- This door closes the side opening through which a 288 kg battery rolls out of a driverless truck. It is opened by hand, 180° outward.
- Datum: hinge axis for x (forward is toward the drive end), floor for z.
- Frame: 8 mm plate, flush inside and out. Its edge is 0.5 behind the axis and its top edge at z 798, with a small corner radius. The truck's body ends at z 30 below.
- Front edge: a bulkhead face at x 300.5. Beyond it a weld bead must stay uncovered.
- A fixed bar behind the door, from z 760 up, is the closing stop.
- Two bought hinges, centred at z 150 and 680. Each has two M5 screws, 15 inside the axis and 30 apart.
- Latch: 22 mm threaded body at x 259.5, z 735. Its cam turns up behind the bar.
- Air: lead cells gas, so at least 5,000 mm² of inlet low down.
- It carries no truck loads. 300 a year.

Nothing loads this door but its own weight, so mild steel is enough. The frame is flush on both faces, which sets the plate at 8 mm. That also gives the M5 hinge screws a full thread without nuts. The plate weighs about 14 kg, little for two hinges 530 mm apart.

It is a flat laser-cut blank, 300 x 767, powder-coated. It stands 1 mm off the frame at the top and 0.5 inside the hinge axis. The front edge stops at the bulkhead's face, which leaves the weld beyond it free. The top overlaps the fixed bar by 37 mm, enough to close against.

Four slots of 142 x 10 near the bottom let in 5,600 mm² of air. They are cut in the same pass as the outline. The latch hole is 22.5, and one top corner is rounded by 9 to follow the frame.

The model, in CadQuery:

```python
"""Battery door. Here x runs rearward, with the hinge axis at x = -55.5; z is height above the floor, and the door's outside faces +y."""

import cadquery as cq

SIDES = (-1, 1)
PANEL_HOLE = 22.5
GROUND, SKIN = 30, 8
SEAM = -361
BULKHEAD_T = 10
BULKHEAD_AFT = SEAM + BULKHEAD_T / 2
VENT_X, VENT_Z, VENT_L, VENT_H, VENT_PITCH, VENTS = -204, 156, 142, 10, 26, 4
HINGE_PITCH = 15
DOOR_TOP = 797
DOOR_END = -56
DOOR_AXIS, DOOR_HINGE_Z = DOOR_END + 0.5, (150, 680)
DOOR_SCREWS = [(DOOR_AXIS - HINGE_PITCH, z + k * HINGE_PITCH) for z in DOOR_HINGE_Z for k in SIDES]
LATCH_AT = (-315, 735)


def flank(y):
    """Sketch plane (x, z); it extrudes toward -y."""
    return cq.Workplane("XZ", origin=(0, y, 0))


def vents():
    spots = [(VENT_X, VENT_Z + k * VENT_PITCH) for k in range(VENTS)]
    return flank(SKIN / 2).pushPoints(spots).slot2D(VENT_L, VENT_H).extrude(SKIN)


def drill(d, spots):
    return flank(SKIN / 2).pushPoints(spots).circle(d / 2).extrude(SKIN)


def make_battery_door():  # its front edge stops at the bulkhead's face and leaves the weld beyond it uncovered
    return (
        flank(SKIN / 2)
        .polyline([(BULKHEAD_AFT, GROUND), (DOOR_END, GROUND), (DOOR_END, DOOR_TOP), (BULKHEAD_AFT, DOOR_TOP)])
        .close()
        .extrude(SKIN)
        .edges("|Y and >X and >Z")
        .fillet(9)
        .cut(vents())
        .cut(drill(5, DOOR_SCREWS))
        .cut(drill(PANEL_HOLE, [LATCH_AT]))
    )


result = make_battery_door()
```
